Two end walls of a pool robot's filter basket have windows that must let water through and stop dirt. Design the filter for one wall.

Datum: middle of the wall's bottom edge; X across, Y up the wall.

- Windows: four, each 31 × 51 mm. They span X 2.5 to 33.5 on both sides, and Y 12 to 63 and 69 to 120.
- Inner wall face: flat over 78 mm between the rounded corners, and from Y 2.4 up to the rim at Y 130.
- The wall is moulded polypropylene, with a melt at about 220 °C, and may be formed round the filter.
- Particles over 0.2 mm must stay inside.
- When clogged, the filter bears 3 kPa.
- It is hosed down often and lives in chlorinated or salt water.
- 40,000 a year.

A woven polyester cloth with 180 micron openings stops the 0.2 mm particles. It also stands the polypropylene melt, so it can be laid in the basket's mould and needs no glue or frame.

One piece covers all four windows. That means one cut and one thing to place, where four patches would need four. It measures 76 × 114 mm. This overlaps the windows by 4.5 mm at the sides and 3 mm above and below, which the plastic grips. At the sides 1 mm is left before the wall's corners begin to curve, so the cloth lies flat in the mould.

A clogged window pulls with 31 × 51 × 0.003 = 4.7 N. Spread over its 164 mm edge, that is 0.03 N/mm square to the wall. Along itself the nearly flat cloth is pulled harder: if it sags 1 mm across the 31 mm, with 0.003 × 31² / (8 × 1) = 0.36 N/mm. That is still little for woven polyester 0.4 mm thick, which bears over 10 N/mm.

The outline is a plain rectangle with 2 mm corners, which fray less than sharp ones. A die cuts it from the roll.

The part in OpenSCAD (millimetres):

```openscad
// End mesh. The origin is the middle of the cloth's inner face, 66 mm up the wall from the brief's datum; z points out of the basket.

$fn = 96;

basket_z = 28;
mesh_t = 0.4;
mesh_r = 2;
pane_z = [[40, 91], [97, 148]];

mesh_span = [pane_z[0][0] - 3 - basket_z, pane_z[1][1] + 3 - basket_z];
width = 76;
height = mesh_span[1] - mesh_span[0];

linear_extrude(mesh_t)
    offset(r = mesh_r)
        square([width - 2 * mesh_r, height - 2 * mesh_r], center = true);
```
